This block carries the piezo motor in the side of a linear stage. 120 a year, clean air.

Datum: middle of the stage's underside; x along the travel, y outward, z up.
- It stands in a bay from x = -21 to 21, y = 19.1 to 26, z = 4.8 to 10. Two M1.6 screws come up at (18.4, 21) and (-18, 21).
- The motor frame is 4.8 mm wide and 2 mm thick, at z = 7.4. Its back is at y = 20.6, from x = -11.2 to 1, and its tail end needs a stop. One M1.6 screw from behind holds it at x = -9.6. From x = -7.2 it must swing freely.
- A 1.5 x 3.1 mm pin at x = 0 pushes on the frame's back.
- Two flat springs, together 1.52 mm thick and 3.9 mm wide, reach from x = -1.2 to 17.7, with M1.6 screws at x = 13.3 and 16.3. The pin must bend them 0.5 mm, for 32 N.
- A cover, 1.7 mm thick, reaches from x = -15.3 to 9.5. It is only 0.8 mm thick under the head of its screw at x = -13.2, and from x = -1.4 it is hollowed to a 0.5 mm outer skin, which clears the bent springs.

Nothing may stand out beyond y = 26.

The pin fixes the depths. It starts at the frame's back, y = 20.6, and ends at 23.7. The springs' seat is therefore cut at y = 23.2, and the pin bends them by the 0.5 mm asked for.

I mill the block from 6061-T6, working from two opposite faces. On the inner face, the frame's seat ends in a wall at x = -11.2, which stops its tail. From x = -7.2 the floor is 0.4 mm deeper, so the frame swings clear and its wires have room. A 1.6 mm bore guides the pin.

On the outer face, a recess at y = 24.3 takes the cover, and the springs' seat is sunk 1.1 mm further. The spring stack and its 0.8 mm screw heads then end at 25.5, inside the bay. Their threads have 4.1 mm of metal. The frame's screw is sunk too, with 2.1 mm under its head. A 0.5 mm rim closes the recess along the top.

The part in FreeCAD (millimetres):

```python
"""Drive housing."""

import FreeCAD as App
import Part
from FreeCAD import Vector

DOWN = Vector(0, 0, -1)
FRONT = Vector(0, -1, 0)
BACK = Vector(0, 1, 0)


def at(points, z):
    return [(x, y, z) for x, y in points]


M16 = 1.6
FREE = {M16: 1.8}
SINK = {M16: 3}
LEAD_IN = 0.2
RAIL_W = 3.9
RAIL_GAP = 0.7
RAIL_BACK = RAIL_GAP / 2 + RAIL_W  # from the rollers' line
PAD_PROUD = 0.3
FRAME_T = 2
HINGE_X = (-8, -6.4)
FRAME_SCREW = -9.6
FRAME_TAIL = -11.2
FRAME_UNDER = PAD_PROUD + FRAME_T
HINGE_MIDDLE = sum(HINGE_X) / 2
FRAME_PLAY = 0.2
HEAD_ROOM = 1.6
STACK_ROOM = 0.4
PUSH_PLAY = 0.1
LONG_TRACK_T = 0.8
STAGE = 52
GUIDE_Y = 13.25
FLOOR_Z = 4.8
WALL_Z = 10
WALL_Y = 19.1
DRIVE_X = 0
BLOCK_X = (-19.6, 20.6)
BLOCK_SCREWS = [(18.4, 21), (-18, 21)]
DRIVE_Y, DRIVE_Z, BLOCK_GRIP = GUIDE_Y + RAIL_BACK + LONG_TRACK_T, 7.4, 2.1
FRAME_SEAT_Y = DRIVE_Y + FRAME_UNDER
BLOCK_ROOMS = {
    "seat of the flexure frame": ((DRIVE_X + FRAME_TAIL, DRIVE_X + HEAD_ROOM), FRAME_SEAT_Y),
    "room under the piezo stack": ((DRIVE_X + HINGE_MIDDLE, DRIVE_X + HEAD_ROOM), FRAME_SEAT_Y + STACK_ROOM),
}
RECESS_X, RECESS_Y, RECESS_TOP, RECESS_R = (-15.5, 17.9), 24.3, 9.5, 0.8
LEAF_X = (DRIVE_X - 1.2, 17.7)
LEAF_SCREWS = (16.3, 13.3)
LEAF_SEAT_X = (LEAF_X[0] - FRAME_PLAY, RECESS_X[1])
LEAF_SEAT_Y = 23.2
COVER_SCREW = -13.2
PIN_D = 1.5
BLOCK_HOLES = [
    (FREE[M16], BLOCK_GRIP, [(DRIVE_X + FRAME_SCREW, FRAME_SEAT_Y, DRIVE_Z)], BACK, 0),
    (PIN_D + PUSH_PLAY, LEAF_SEAT_Y - FRAME_SEAT_Y - STACK_ROOM, [(DRIVE_X, FRAME_SEAT_Y + STACK_ROOM, DRIVE_Z)], BACK, 0),
    (SINK[M16], RECESS_Y - FRAME_SEAT_Y - BLOCK_GRIP, [(DRIVE_X + FRAME_SCREW, RECESS_Y, DRIVE_Z)], FRONT, 0),
    (M16, LEAF_SEAT_Y - WALL_Y, [(x, LEAF_SEAT_Y, DRIVE_Z) for x in LEAF_SCREWS], FRONT, 0),
    (M16, RECESS_Y - WALL_Y, [(COVER_SCREW, RECESS_Y, DRIVE_Z)], FRONT, 0),
    (M16, WALL_Z - FLOOR_Z, at(BLOCK_SCREWS, WALL_Z), DOWN, LEAD_IN),
]


def holes(shape, table):
    for d, depth, points, way, lead in table:
        r = d / 2
        for p in points:
            shape = shape.cut(Part.makeCylinder(r, depth, Vector(*p), way))
            if lead:
                shape = shape.cut(Part.makeCone(r + lead, r, lead, Vector(*p), way))
    return shape


def block(x, y, z, r=0):
    """A block between two x, two y and two z; r rounds its corners along y."""
    body = Part.makeBox(x[1] - x[0], y[1] - y[0], z[1] - z[0], Vector(x[0], y[0], z[0]))
    if r:
        body = body.makeFillet(r, [e for e in body.Edges if e.BoundBox.YLength > 0.01])
    return body


housing = block(BLOCK_X, (WALL_Y, STAGE / 2), (FLOOR_Z, WALL_Z))
for x, floor in BLOCK_ROOMS.values():
    housing = housing.cut(block(x, (WALL_Y, floor), (FLOOR_Z, WALL_Z)))
housing = housing.cut(block(RECESS_X, (RECESS_Y, STAGE / 2), (0, RECESS_TOP), RECESS_R))
housing = housing.cut(block(LEAF_SEAT_X, (LEAF_SEAT_Y, RECESS_Y), (0, RECESS_TOP), RECESS_R))
housing = holes(housing.removeSplitter(), BLOCK_HOLES)

result = housing.removeSplitter()
Part.show(result)
```
